The tank of a spraying drone is a bottle lying level, 210 mm in diameter. It holds 9.5 litres, but the drone should carry about 5. This pipe fills it and must stop the filling without a gauge.

- It leans 15° from upright. Distances run along its axis from the tank's outer top, positive upward.
- A rubber grommet for 36 mm pipe seals it in the tank wall.
- A clamp grips it from 152 to 166.
- A cap fitting starts at 166 and takes 30 mm of pipe. The cap is vented.
- With 4.6 litres inside, the liquid stands 107 mm below the tank's outer top.
- Crews pour 1.5 to 8 litres a minute.
- Air left in the tank must escape when the sun warms it, without pushing liquid out.
- It meets disinfectant and sunlight.
- 20 a year.

I let trapped air stop the filling. The pipe dips 116 mm into the tank. With the 15° lean, the upper edge of its mouth is then 107 mm below the tank's top: 116 x cos 15° - 18 x sin 15°. At 4.6 litres the liquid covers the mouth, the air above it cannot leave, and the pipe fills up in sight of the crew.

That air still needs a slow way out. A 0.6 mm hole through one wall, 15 mm down from the entry, joins it to the vented cap. It passes far less than anyone pours.

Black PVC waste pipe, 36 x 1.8 mm, fits the grommet as bought and resists water-based disinfectant. It is sawn to 312 mm, so 196 mm stands above the entry and fills the cap fitting's 30 mm. The only other work is drilling the small hole.

The model, in CadQuery:

```python
"""Filler pipe. z = 0 is where it enters the tank."""

import cadquery as cq

FILLER_D = 36
FILLER_WALL = 1.8
FILLER_DIP = 116  # the pipe dips to the 4.6 litre level and holds back the air above it: it then runs full, with 5 litres aboard
BLEED_D, BLEED_DIP = 0.6, 15  # lets that air out to the cap's vent as it warms, but far slower than one pours
STAY_TO = 166
FILLER_SOCKET_L = 30
FILLER_TO = STAY_TO + FILLER_SOCKET_L


pipe = (
    cq.Workplane("XY", origin=(0, 0, -FILLER_DIP))
    .circle(FILLER_D / 2)
    .circle(FILLER_D / 2 - FILLER_WALL)
    .extrude(FILLER_DIP + FILLER_TO)
)
bleed = (
    cq.Workplane("YZ", origin=(-FILLER_D / 2, 0, -BLEED_DIP))
    .circle(BLEED_D / 2)
    .extrude(2 * FILLER_WALL)
)

result = pipe.cut(bleed)
```
